Each shoulder of a toy robot has a slipping clutch: a hexagonal hub, 9 mm across flats, gripped by two of these jaws. It must hold 0.08 N m in normal work and click over, undamaged, when a child forces the arm.

Take the hub's centre as datum, with one flat facing the jaw at u = 4.5 mm. The jaw pivots on a 2.9 mm post at u = 4.6, v = −9.5. A coil spring, 4 mm outside and 2.9 mm inside, pushes it toward u = 0 along the line v = 12. The spring's fixed end is at u = 11. At 6.8 mm length it gives 8.4 N, and 15 N when the hub's corners pass. The second jaw is the mirror image about u = 0, and the two must not touch.

Across the jaw there are 4.3 mm between the hub's flange and the post's shoulder. 240,000 a year.

The jaw is a lever: pivot at one end, spring at the other, hub between. As the hub starts to turn, it bears on the ends of its flats, 2.6 mm off centre. The jaws press there with 8.4 × 21.5/12.1 = 15 N and 8.4 × 21.5/6.9 = 26 N. That holds 41 × 2.6 = 107 N mm, or 0.107 N m, before friction.

Acetal suits a part that rubs and flexes at every click. It is moulded flat, 4 mm thick, which leaves 0.3 mm of play.

Behind the hub the arm is 4.2 mm deep. With 15 N on the spring it bends there to about 16 MPa. Past the hub it cranks inward to put its spring face at u = 4.2, so the spring has its 6.8 mm. The crank clears the hub's turning corners, and the two feet stay 2.4 mm apart.

A tapered pip, 2.8 mm at its root, keeps the spring in place. The pivot hole is 3.1 mm.

CAD program (FreeCAD, mm):

```python
"""Clutch jaw."""

import math
import FreeCAD as App
import Part
from FreeCAD import Vector

PEG_D = 3
CLUTCH_AF = 9
CLUTCH_H = (0.5, 4.5)
JAW_PIVOT, JAW_SPRING_V, JAW_W, JAW_BACK = (4.6, -9.5), 12, 3, 4.2
SPRING_FOOT = 4.2


def rounded(corners):
    """The closed wire through corners (place, radius)."""
    arcs = []
    for k, (p, radius) in enumerate(corners):
        a, b = corners[k - 1][0], corners[(k + 1) % len(corners)][0]
        d, e = (a - p).normalize(), (b - p).normalize()
        half = d.getAngle(e) / 2
        leg = radius / math.tan(half)
        arcs.append((p + d * leg, p + (d + e).normalize() * (leg * (1 - math.sin(half)) / math.cos(half)), p + e * leg) if radius else (p,))
    edges = []
    for before, arc in zip(arcs[-1:] + arcs, arcs):
        edges.append(Part.LineSegment(before[-1], arc[0]).toShape())
        if len(arc) > 1:
            edges.append(Part.Arc(*arc).toShape())
    return Part.Wire(edges)


def profile(points, z=0):
    return Part.Face(rounded([(Vector(p[0], p[1], z), p[2] if len(p) > 2 else 0) for p in points]))


flat, corner, thick = CLUTCH_AF / 2, CLUTCH_AF / 2 / math.sqrt(3), CLUTCH_H[1] - CLUTCH_H[0]
knee, end = corner + (flat - SPRING_FOOT + JAW_W) * math.sqrt(3), JAW_SPRING_V + 2.5

jaw = profile([
    (flat, JAW_PIVOT[1]),
    (flat + JAW_W, JAW_PIVOT[1]),
    (flat + JAW_BACK, -corner, 6),
    (flat + JAW_BACK, corner + 1.4, 3),
    (SPRING_FOOT, knee + 1.2, 0.5),
    (SPRING_FOOT, end, 0.5),
    (SPRING_FOOT - JAW_W, end, 0.5),
    (SPRING_FOOT - JAW_W, knee, 2),
    (flat, corner + 0.3),
], -thick / 2).extrude(Vector(0, 0, thick))

pivot = Vector(*JAW_PIVOT, -thick / 2)
eye = Part.makeCylinder(3, thick, pivot)
eye.rotate(pivot, Vector(0, 0, 1), 60)  # the seam lies inside the jaw
jaw = jaw.fuse(eye).removeSplitter()
jaw = jaw.cut(Part.makeCylinder(PEG_D / 2 + 0.05, thick + 2, pivot - Vector(0, 0, 1)))

pip = Part.makeCone(1.4, 1.1, 1.8, Vector(SPRING_FOOT, JAW_SPRING_V, 0), Vector(1, 0, 0))  # the spring's pip
jaw = jaw.fuse(pip).removeSplitter()

result = jaw
Part.show(result)
```
